- Job: hold the threaded boss that a hand knob screws into, to keep the front of a robot's lid shut.
- Datum: the knob's axis. The lid panel falls 7 degrees toward the front, and the axis is square to it.
- The boss, 22 mm across and 12 mm high, stands on this part's upper face. It is threaded M8 right through, after it is joined to the part.
- The knob's stud can come 0.5 mm out of the boss's lower end.
- The only support is the inner face of the vertical bow wall, 70 mm ahead of the axis, measured along the slope. The wall is 2 mm mild steel. A bumper bar, 15 mm deep and 8 mm high, is welded across its outer face; the bar's lower edge lies 75 mm below this part's upper face.
- A rubber edge seal sits on the wall's top. Its inner leg, 2 mm thick, ends 0.5 mm above this part's upper face.
- Load: 300 N upward at the boss, when someone hauls on the closed lid.
- Salt air and damp. 24 a year.

The job is a short cantilever from the bow wall to the knob. A plate does it, with a leg bent down the wall to back it. It is laser-cut from 5 mm mild steel, bent once to an inside radius of 5 mm, welded to the wall all round the leg, and powder-coated with the hull. The bend leaves a groove along the wall, in which the upper weld stays clear of the seal.

The bending moment grows toward the wall, so the plate does too: from 36 mm at the free end to 60 mm at the bend. There the stress is 300 × 70 / (60 × 5² / 6) = 84 MPa, about a third of the steel's yield.

The wall itself is too weak for a flat plate welded to it by its end. Just under the weld its 2 mm sheet would take the same moment, at about 300 × 70 / (60 × 2² / 6) = 525 MPa, over twice its yield of 235 MPa. So the leg, 60 mm wide and 75 mm high, takes the moment down to the bumper bar's lower edge, at the same 84 MPa as the plate.

The bar then spreads the moment along the wall. Its stiffness in twist, set against the bending of the 100 mm of sheet below it, carries the moment about √(80,000 × 1,700 / (3 × 154,000 / 100)) = 170 mm to each side. Even if only 170 mm of wall shared it, the sheet would see 300 × 70 / (170 × 2² / 6) = 185 MPa, which is under its yield. The bar itself sees at most 300 × 70 / (0.24 × 15 × 8²) = 91 MPa in shear, where it yields at about 135 MPa.

The plate lies parallel to the lid, so the boss stands square on it. The leg is bent down by 83 degrees, to lie flat on the upright wall. An 11 mm hole under the boss lets the tap run through and clears the tip of the stud. The two free corners are rounded to 10 mm.

The model, in FreeCAD:

```python
"""Knob bracket."""

import math

import FreeCAD as App
import Part
from FreeCAD import Vector

CLEAR = {3: 3.2, 4: 4.5, 5: 5.5, 6: 6.6, 8: 9, 10: 11, 12: 12.3}  # clearance holes
HULL_T = 2
HULL_FRONT = 885
LID_T = 1.5
LID_CROWN = ((96, 375), (173, 417), (640, 408), (906, 375))
KNOB_AT = (815, 138)
KNOB_BOSS_H = 12
BRACKET_T = 5
LEG = 75  # backs the bow wall down to the bumper bar's lower edge


def outline(*corners):
    """A polygon with rounded corners; a third number gives a corner a radius of its own."""
    points = [Vector(c[0], c[1], 0) for c in corners]
    bends = []
    for i, corner in enumerate(corners):
        p = points[i]
        if len(corner) < 3:
            bends.append((p,))
            continue
        r = corner[2]
        back = (points[i - 1] - p).normalize()
        ahead = (points[(i + 1) % len(points)] - p).normalize()
        half = back.getAngle(ahead) / 2
        middle = p + (back + ahead).normalize() * (r / math.sin(half) - r)
        bends.append((p + back * (r / math.tan(half)), middle, p + ahead * (r / math.tan(half))))
    edges = []
    for i, bend_points in enumerate(bends):
        edges.append(Part.LineSegment(bends[i - 1][-1], bend_points[0]).toShape())
        if len(bend_points) == 3:
            edges.append(Part.Arc(*bend_points).toShape())
    return Part.Face(Part.Wire(edges))


(x0, z0), (x1, z1) = LID_CROWN[2:]
nose = math.hypot(x1 - x0, z1 - z0)
level, fall = (x1 - x0) / nose, (z0 - z1) / nose  # how far the plate runs forward and down in each millimetre
wall = KNOB_AT[0] - (LID_T + KNOB_BOSS_H) * fall
reach = (HULL_FRONT - HULL_T - wall) / level
bend = reach - 2 * BRACKET_T
toe = reach + LEG * fall, -LEG * level  # the leg's foot, on the wall and behind it
heel = toe[0] - BRACKET_T * level, toe[1] - BRACKET_T * fall
inside = reach - BRACKET_T * (1 - fall) / level, -BRACKET_T

plate = outline((-18, -18, 10), (bend, -30), (bend, 30), (-18, 18, 10)).extrude(Vector(0, 0, -BRACKET_T))
hole = Part.makeCylinder(CLEAR[10] / 2, BRACKET_T + 2, Vector(0, 0, -BRACKET_T - 1))

leg = outline((bend, -BRACKET_T), (*inside, BRACKET_T), heel, toe, (reach, 0, 2 * BRACKET_T), (bend, 0))
leg.rotate(Vector(0, 0, 0), Vector(1, 0, 0), 90)
leg.translate(Vector(0, -30, 0))
leg = leg.extrude(Vector(0, 60, 0))

bracket = plate.cut(hole).fuse(leg).removeSplitter()

result = bracket
Part.show(result)
```
